Under an outdoor robot, a steel arm 10 mm thick carries a swivel castor beside it, and this part joins the two. With the swivel axis as datum, the castor's 140 x 110 mm plate lies lengthwise below, with 11 mm holes 105 mm apart along and 80 mm across; the arm's faces lie 50 and 60 mm outboard, its lower edge rests on the part from 60 mm ahead to 70 mm behind with a tab of 40 x 9 mm at the axis, and farther back the arm reaches down past the part's level. An 8 mm gusset stands below, 122 mm behind the axis, with a tab from 0 to 24 mm outboard, and 40 mm rubber buffers press from above, 100 mm behind with up to 0.7 kN and, at full travel, 28 mm ahead. The castor brings 1.3 kN, up to 55 mm off its axis to any side, in wet and grit; ten are needed a year, half of them for the opposite hand.

With the wheel swung inward, 1.3 kN acts 105 mm from the arm and tries to peel the joint open. A plate that ended with the castor would be held only under the arm's shallow nose. I run it farther back and fork it round the arm: a tail inside to 136 mm behind the axis and a narrow prong outside to 110 mm. Both can be welded where the arm is deep. The joint along the arm's inner face is then 196 mm long, and if all of it shares the load, a 10 mm plate bends there at about 42 MPa even without the gusset.

The tail also gives the rubber spring its seat. Slots for the tabs of arm and gusset locate everything for welding.

S355, laser cut, matches the arm and welds to it. The four M10 holes are tapped after welding, so the castor is screwed on from below and no nuts are needed on top. The plate is flat, so turning it over makes the opposite hand.

CAD program (FreeCAD, mm):

```python
"""Castor pad. Its origin is on the swivel axis; x points outward, y to the rear. For the other side it is turned over."""

import FreeCAD as App
import Part
from FreeCAD import Vector

TAB = 40
TAB_PLAY = 0.4
CASTOR_X, CASTOR_Y = 240, 372
CASTOR_PL = 140  # plate length
CASTOR_PW = 110  # plate width
CASTOR_HX = 105  # bolt holes apart, along the plate's length
CASTOR_HY = 80  # bolt holes apart, along its width
ARM_X = 300
ARM_T = 10
CASTOR_PAD_T, CASTOR_PAD_OUT, PAD_TAPER = 10, 72, 25
PAD_TAIL, PAD_PRONG = 136, 110  # the castor pad forks: it runs back along the arm's inner and outer face, to where the arm is deep
GUSSET_Y = -250
GUSSET_TAB = (26, 24)
PAD_T = 8


def four(x, y):
    return [(a * x, b * y) for a in (-1, 1) for b in (-1, 1)]


PAD_SCREWS = four(CASTOR_HY / 2, CASTOR_HX / 2)

inner, face, far, end = -CASTOR_PW / 2, ARM_X - ARM_T - CASTOR_X, ARM_X + TAB_PLAY - CASTOR_X, CASTOR_PL / 2
bottom = -CASTOR_PAD_T / 2


def slot(x, y, length, width):
    return Part.makeBox(length, width, CASTOR_PAD_T, Vector(x - length / 2, y - width / 2, bottom))


corners = [(inner, -end), (CASTOR_PAD_OUT, -end), (CASTOR_PAD_OUT, PAD_PRONG), (far, PAD_PRONG), (far, end),
           (face, end), (face, PAD_TAIL), (inner + PAD_TAPER, PAD_TAIL), (inner, end)]
blank = Part.Face(Part.makePolygon([Vector(x, y, bottom) for x, y in corners + corners[:1]]))
pad = blank.extrude(Vector(0, 0, CASTOR_PAD_T))
pad = pad.makeFillet(6, [e for e in pad.Edges
                         if e.BoundBox.ZLength > CASTOR_PAD_T / 2 and not face - 1 < e.CenterOfMass.x < far + 1])

cuts = [slot(face + ARM_T / 2, 0, ARM_T + TAB_PLAY, TAB + TAB_PLAY),
        slot(face - GUSSET_TAB[0] - GUSSET_TAB[1] / 2, CASTOR_Y + GUSSET_Y, GUSSET_TAB[1] + TAB_PLAY, PAD_T + TAB_PLAY)]
cuts += [Part.makeCylinder(10 / 2, CASTOR_PAD_T, Vector(x, y, bottom)) for x, y in PAD_SCREWS]

result = pad.cut(cuts)
Part.show(result)
```
